Four of these brace a mast against the side plates of a roof machine, so we need 100 a year. Each works between two ball joints whose centres are 359.7 apart.

The joints are bought rod ends with male M8 shanks. Measured from the ball's centre, the thread starts at 13 and the shank ends at 42. A 4 mm lock nut goes on each, and the fitters want a few millimetres of adjustment. A load at the end of the mast's boom puts up to 1.5 kN into one brace, as push or pull. Expect rain, spray and sun.

Push decides the section. Taken as 360 mm between free joints, a 16 mm aluminium rod buckles at π² × 69,000 × 3,217 / 360² = 17 kN, eleven times the load. The diameter also leaves 4 mm of wall round an M8 thread; a 12 mm rod would leave only 2.

At 305 long, each end face lies 27 mm from its ball. The shank then enters by 14.6 mm, and an 18 mm thread leaves over 3 mm to screw in further. There is room for the lock nut outside.

Both ends are alike, so the rod can't be fitted the wrong way round. It is 6061 bar, faced and tapped on the lathe, then powder-coated with the threads masked.

The model, in CadQuery:

```python
"""Stay."""

import cadquery as cq

EDGE = 0.5  # lead-in chamfer of turned pieces
PITCH = 1.25
STAY_D = 16
STAY_L = 305
SPACER_THREAD = (8, 18)

size, depth = SPACER_THREAD

# A plain turned piece, with the same blind thread in both ends
stay = cq.Workplane("XY").circle(STAY_D / 2).extrude(STAY_L).faces("<Z or >Z").edges().chamfer(EDGE)

# A blind thread, and its core hole three pitches deeper.
for end in ("<Z", ">Z"):
    stay = stay.faces(end).workplane().cboreHole(size - PITCH, size, depth, depth + 3 * PITCH)

result = stay
```
